This base carries a car audio unit's circuit board and connector wall under a screwed hood. 20,000 a year; dry cabin.

Datum: x from the middle, y back from the hood's front, z up from the mounting surface.
- Board: x ±117, y 2.5 to 141, underside z 5; notched 16 x 18 at the back at x -9.5. Lowered 17 mm rearward, then slid forward. Leads and screw heads hang under it to z 2.6, but none behind y 58, nor ahead of y 34 at x -92 to -77, 68 to 80 or 104 to 117. M3 screws: (109.5, 25), (-94, 130), (8, 130), (94, 130).
- Hood inside: x ±121.5, y 1 to 144, z 39. Its fuse pocket comes in to x 118.5 on the right, at y 26 to 56, z 3.1 to 23.7, and is lowered with it. M3 screws: sides y 16.5 and 128.5, z 11.5; x -9.5 at front z 33, back z 11.5.
- Wall (x; z), connector faces at y 2: 10.7 mm jacks -110, -96, -67, -53, -39; 13.1, 27.1. Optical 16.6 x 9: -21, 1; 11.1. Bus, 16 clear: 21, 43; 14.3; lugs at y 5.5. Service 10.7: 63; 13.1. Terminals 34.5 x 19: 92; 17.6.
- Connector screws (x; z): 2.9 mm tapping: -103, -74, -46; 20.1. M2.5: -21, 1; 18.6. M2.5: 21, 43; 26.4. M3: 63; 23.1.
- Plug push 50 N.
- The shop's dies cannot punch slopes.

Floor, wall and supports are one pressing in 1 mm galvanised steel, made in a progressive die, so the connector openings and board screws keep their places to each other.

The board has to slide, so nothing that it passes over rises above z 5, or above z 2.6 where its leads and screw heads pass. The back rim stops at 4.5 mm, and two bridges with 45 degree ends carry the front. Four tabs stepped up out of the floor take the board's screws. The post for the back screw is 12 mm wide and passes through the board's notch.

Four corner uprights meet the hood's sides with 0.3 mm of play. The wall's top folds back into a lip at z 39 that carries the hood's front edge. M3 threads sit in collars 2.1 mm long, which gives four turns where bare sheet gives two.

Jack holes are 11.5 mm, 0.4 mm clear all round. The bus lugs at y 5.5 need a panel sunk 3.5 mm. The two openings cut through its sloping edge, which the shop's die cannot punch, so a broach finishes them.

The model, in CadQuery:

```python
"""Lower case."""

import cadquery as cq

WIDTH, DEPTH, HEIGHT = 245, 145, 40
T, R = 1, 1  # sheet and inside bend radius
SIDE = WIDTH / 2
M3_CLEAR, M25_CLEAR = 3.6, 3.1  # ISO 273 coarse, for holes that meet across bends
COLLAR_H = 1.1  # extruded and tapped screw holes, four turns of M3
SUNK = 3.5
SIDE_SCREW_Y, SIDE_SCREW_Z = (16.5, DEPTH - 16.5), 11.5
EAR_X = -9.5
EAR_Z = 33
PLAY = 0.3  # between hood and tray, at each side and at the back; the uprights spring out to their screws
TRAY_X, TRAY_Y = SIDE - T - PLAY, DEPTH - T - PLAY  # outer faces of the tray's sides and back
WALL_X, WALL_Y, WALL_CHAMFER = 120.5, 2 * T, 1.5  # half width and inner face of the connector wall
FLOOR_X, FLOOR_Y = TRAY_X - 2.5, TRAY_Y - 2.5  # where the reliefs end
WALL_TOP, WALL_LIP_X, WALL_LIP_Y = 36.5, 108, 6.5  # the hood rests on this lip
UPRIGHTS_Y, UPRIGHT_H = ((6, 25), (119, 139)), 37.5
RIM_H, SIDE_RIM_Y, BACK_RIM_X = 4.5, 60, 118
POST_W, POST_H = 12, 17  # upright for the back screw
TAB_W, TAB_REACH, TAB_WINDOW = 10, 5.5, (12.5, 16.5)  # board tabs, stepped up out of the floor
RESTS, REST_L, REST_W = [(x, 17) for x in (-81, 73)], 24, 4  # bridges that carry the board's front as it slides in
EARTH_SCREW = (109.5, 25)  # its tab's window lies behind the side screw, so that the upright stands on whole floor as far back as that screw
BACK_SCREWS = [(x, 130) for x in (-94, 8, 94)]
BOARD_SCREWS = [EARTH_SCREW, *BACK_SCREWS]
BOARD_Z, BOARD_T = 5, 1.6
DECK = BOARD_Z + BOARD_T
JACK_PITCH, JACK_H, JACK_HOLE = 14, 6.5, 11.5
QUAD_X, PAIR_X = (-103, -46), -74
QUAD, PAIR = (-JACK_PITCH / 2, JACK_PITCH / 2), (JACK_PITCH / 2,)
JACK_X = [x + c for x in QUAD_X for c in QUAD] + [PAIR_X + c for c in PAIR]
JACK_Z = (DECK + JACK_H, DECK + JACK_H + JACK_PITCH)
RCA_SCREW_H = JACK_H + JACK_PITCH / 2
OPTICAL_X, OPTICAL_H, OPTICAL_SCREW_H, OPTICAL_WINDOW = (-21, 1), 4.5, 12, (17.4, 9.6)
BUS_X, BUS_PITCH, BUS_H, BUS_SCREW_H = 32, 22, 7.7, 19.8
BUS_XS = (BUS_X - BUS_PITCH / 2, BUS_X + BUS_PITCH / 2)
BUS_OPENING, BUS_OPENING_Z, BUS_OPENING_R = 16, 22, 0.5
PANEL_L, PANEL_W, PANEL_R = 31, 8, 1.5  # flat of the sunken panel, which is pressed closed and pierced afterwards
PANEL_Z = BUS_OPENING_Z + PANEL_W / 2
SERVICE_X, SERVICE_SCREW_H = 63, 16.5
POWER_X = 92
POWER_WINDOW = (35.5, 20)
POWER_Z = 17.6


def front(y):
    """The plane across the product at y: x, z as seen from the front, its normal toward the viewer."""
    return cq.Workplane("XZ", origin=(0, y, 0))


def across(x):
    """The plane along the product at x: y, z, its normal to the right."""
    return cq.Workplane("YZ", origin=(x, 0, 0))


def folded(plane, points, t=T, r=R):
    """Section of a sheet, bent squarely along a middle line."""
    line = [cq.Vector(*p) for p in points]
    runs = [(b - a).normalized() for a, b in zip(line, line[1:])]
    bend = r + t / 2

    def skin(d):
        """One face of the sheet: its start, the two ends of each bend, its end."""
        shifts = [cq.Vector(-u.y, u.x) * d for u in runs]
        places = [line[0] + shifts[0]]
        for p, u, v, a, b in zip(line[1:], runs, runs[1:], shifts, shifts[1:]):
            places += [p - u * bend + a, p + v * bend + b]
        places.append(line[-1] + shifts[-1])
        return [(p.x, p.y) for p in places]

    left, right = skin(t / 2), skin(-t / 2)
    section = plane.moveTo(*right[0])
    for start, *bends, end in (left, right[::-1]):
        section = section.lineTo(*start)
        for a, b in zip(bends[::2], bends[1::2]):
            section = section.lineTo(*a).tangentArcPoint(b, relative=False)
        section = section.lineTo(*end)
    return section.close()


def dent(plane, l, w, r, depth):
    """The room that a pressed recess takes behind a plane; l, w and r are those of its flat."""
    mouth = cq.Sketch().rect(l + 2 * depth, w + 2 * depth).vertices().fillet(r + depth).reset()
    return plane.placeSketch(mouth).extrude(depth, taper=45)


def case_screws():
    """Seats of the six screws round the hood, their z pointing outward."""
    sides = [cq.Plane(origin=(s * SIDE, y, SIDE_SCREW_Z), normal=(s, 0, 0)) for s in (-1, 1) for y in SIDE_SCREW_Y]
    back = cq.Plane(origin=(EAR_X, DEPTH, SIDE_SCREW_Z), normal=(0, 1, 0))
    return [*sides, cq.Plane(origin=(EAR_X, 0, EAR_Z), normal=(0, -1, 0)), back]


def wall_holes():
    """Round holes of the connector wall: x, z, diameter."""
    return ([(x, z, JACK_HOLE) for x in JACK_X for z in JACK_Z]
            + [(x, DECK + RCA_SCREW_H, M3_CLEAR) for x in (*QUAD_X, PAIR_X)]
            + [(x, DECK + OPTICAL_SCREW_H, M25_CLEAR) for x in OPTICAL_X]
            + [(SERVICE_X, DECK + JACK_H, JACK_HOLE), (SERVICE_X, DECK + SERVICE_SCREW_H, M3_CLEAR)])


def wall_windows():
    """Rectangular openings of the connector wall: x, z, width, height."""
    return [(x, DECK + OPTICAL_H, *OPTICAL_WINDOW) for x in OPTICAL_X] + [(POWER_X, POWER_Z, *POWER_WINDOW)]


m = T / 2
side, back, face, top = TRAY_X - m, TRAY_Y - m, WALL_Y - m, HEIGHT - T - m

# Floor, connector wall and its lip
tray = folded(across(0), [(FLOOR_Y, m), (face, m), (face, top), (WALL_LIP_Y, top)]).extrude(WALL_X, both=True)
reliefs = (
    front(0)
    .polyline([(FLOOR_X, 0), (WALL_X, 0), (WALL_X, R + T + WALL_CHAMFER), (FLOOR_X, R + T)])
    .close()
    .moveTo(WALL_LIP_X + SIDE / 2, WALL_TOP + HEIGHT / 2)
    .rect(SIDE, HEIGHT)
    .extrude(-DEPTH)
)
tray = tray.cut(reliefs).cut(reliefs.mirror("YZ"))

# Corner uprights, low rims and the post for the back screw
for s in (-1, 1):
    for (y0, y1), h in (*[(y, UPRIGHT_H) for y in UPRIGHTS_Y], ((SIDE_RIM_Y, UPRIGHTS_Y[1][0]), RIM_H)):
        tray = tray.union(folded(front(y0), [(s * FLOOR_X, m), (s * side, m), (s * side, h)]).extrude(y0 - y1))
for x, half, h in ((0, BACK_RIM_X, RIM_H), (EAR_X, POST_W / 2, POST_H)):
    tray = tray.union(folded(across(x), [(FLOOR_Y, m), (back, m), (back, h)]).extrude(half, both=True))

# Board tabs, each over its own window
for x, y in BOARD_SCREWS:
    root = y - TAB_REACH - R - T
    window = (
        cq.Workplane("XY")
        .center(x, root + TAB_WINDOW[1] / 2)
        .rect(*TAB_WINDOW)
        .extrude(T)
        .edges("|Z")
        .fillet(0.5)
    )
    step = [(root, m), (y - TAB_REACH, m), (y - TAB_REACH, BOARD_Z - m), (y, BOARD_Z - m)]
    tab = folded(across(x), step).extrude(TAB_W / 2, both=True)
    tip = cq.Workplane("XY", origin=(x, y, BOARD_Z - T)).circle(TAB_W / 2).extrude(T)
    tray = tray.cut(window).union(tab).union(tip)

# Bridges
rise = BOARD_Z - T
for x, y in RESTS:
    room = (
        across(x)
        .polyline([
            (y - REST_L / 2, 0),
            (y + REST_L / 2, 0),
            (y + REST_L / 2 - rise, rise),
            (y - REST_L / 2 + rise, rise),
        ])
        .close()
        .extrude(REST_W / 2, both=True)
    )
    tray = tray.union(room.translate((0, 0, T))).cut(room)

# Tapped collars
gaps = [PLAY] * 4 + [0, PLAY]
seats = [cq.Workplane(seat).workplane(offset=-T - gap) for seat, gap in zip(case_screws(), gaps)]
seats += [cq.Workplane("XY", origin=(x, y, BOARD_Z)) for x, y in BOARD_SCREWS]
for seat in seats:
    tray = tray.union(seat.circle((3 + T) / 2).extrude(-T - COLLAR_H))
    tray = tray.cut(seat.circle(3 / 2).extrude(-T - COLLAR_H))

# Openings for the connectors
for x, z, d in wall_holes():
    tray = tray.cut(front(WALL_Y).center(x, z).circle(d / 2).extrude(T))
for x, z, w, h in wall_windows():
    tray = tray.cut(front(WALL_Y).center(x, z).rect(w, h).extrude(T).edges("|Y").fillet(1))

# Sunken panel over the bus sockets; the web between their two openings runs up into it
panel = cq.Workplane(cq.Plane(origin=(BUS_X, WALL_Y - T, PANEL_Z), xDir=(1, 0, 0), normal=(0, 1, 0)))
tray = tray.union(dent(panel.workplane(offset=T), PANEL_L, PANEL_W, PANEL_R, SUNK))
tray = tray.cut(dent(panel, PANEL_L, PANEL_W, PANEL_R, SUNK))
for x in BUS_XS:
    z, r = DECK + BUS_H, BUS_OPENING / 2
    mouth = (
        front(WALL_Y + SUNK)
        .moveTo(x - r, z)
        .threePointArc((x, z - r), (x + r, z))
        .lineTo(x + r, BUS_OPENING_Z)
        .lineTo(x - r, BUS_OPENING_Z)
        .close()
        .extrude(T + SUNK)
        .edges("|Y and >Z")
        .fillet(BUS_OPENING_R)
    )
    screw = front(WALL_Y + SUNK).center(x, DECK + BUS_SCREW_H).circle(M25_CLEAR / 2).extrude(T)
    tray = tray.cut(mouth).cut(screw)

result = tray
```
